A carbon brush, 6.5 mm wide, 10 high and 17.5 long, with its long edges chamfered by 0.5 mm, slides on an insulating base plate towards a commutator of 14 mm radius. Please design the guide that keeps it straight and brings it the motor current, 8.5 A, with about 11 A while hammering.

Distances are from the commutator's axis, along the brush. The plate starts at 15.5 mm and reaches 13 mm to each side of the brush's centre line. It has two holes for 2.9 mm screws at 19.25 mm, 9 mm to each side.

A spring arm, 3 mm wide, pushes the brush's tail with about 3 N. It lies 3.5 to 6.5 mm above the plate and follows the tail from 31.5 down to 23 mm. Its 5 mm post stands beside the brush, 26 mm from the axis and 9.7 mm off centre.

A copper braid runs from the brush's tail to the guide's flange, 22.3 mm from the axis and 6 mm off centre, on the side away from the post. The motor's lead ends on top of the guide, at 20 mm.

There are two in each tool: 120,000 a year.

Guiding and conducting in one piece suggests sheet brass. I use C260, 0.5 mm thick, which bends without cracking and needs no plating to carry the current, and stamp it in a progressive tool. Lead and braid are soldered to the bare brass, so the current need not cross the brush's sliding gap.

The section is a hat over the brush; the base plate forms the fourth side. Inside it is 6.7 mm wide and 10.2 mm high, so the brush has 0.1 mm on each side and 0.2 mm above: free to slide, but not to tilt. Inside bends have a radius of one thickness, which the brush's chamfers clear.

The guide runs from 15.5 mm, 1.5 mm off the commutator, to 31 mm, and so supports nearly the whole new brush. From 23 mm outward, the flanges and the lower 7.2 mm of both sides are cut away. That opens the arm's path for 8.5 mm of wear and clears its post, while the top and a strip of each side still guide the tail. The flanges that remain take the two screws.

The part in OpenSCAD (millimetres):

```openscad
// Brush guide. A hat section over the brush.

$fn = 96;

BRUSH = [6.5, 17.5, 10];
GUIDE_T = 0.5;
GUIDE_Y = [15.5, 23, 31];
GUIDE_SPAN = 26;
GUIDE_SIDE = BRUSH[0] / 2 + 0.1;
GUIDE_H = BRUSH[2] + 0.2;
WINDOW_H = GUIDE_H - 3;
HOLDER_SCREWS = [[-9, 19.25], [9, 19.25]];

side = GUIDE_SIDE;
top = GUIDE_H;
t = GUIDE_T;
eps = 0.01;

// points of a quarter arc about c, from angle a to angle b
function arc(c, r, a, b, n = $fn / 4) =
    [for (i = [0:n]) c + r * [cos(a + (b - a) * i / n), sin(a + (b - a) * i / n)]];

module half_section() {
    crown = [side - t, top - t];
    foot = [side + 2 * t, 2 * t];
    polygon(concat(
        [[0, top + t]],
        arc(crown, 2 * t, 90, 0),
        arc(foot, t, 180, 270),
        [[GUIDE_SPAN / 2, t], [GUIDE_SPAN / 2, 0]],
        arc(foot, 2 * t, 270, 180),
        arc(crown, t, 0, 90),
        [[0, top]]
    ));
}

module guide() {
    translate([0, GUIDE_Y[2], 0])
        rotate([90, 0, 0])
            linear_extrude(GUIDE_Y[2] - GUIDE_Y[0]) {
                half_section();
                mirror([1, 0]) half_section();
            }
}

// way for the spring's arm
module window() {
    translate([-15, GUIDE_Y[1], -eps])
        cube([30, 11, WINDOW_H + eps]);
}

module screws() {
    for (p = HOLDER_SCREWS)
        translate([p[0], p[1], -eps])
            cylinder(r = 1.6, h = t + 2 * eps);
}

difference() {
    guide();
    window();
    screws();
}
```
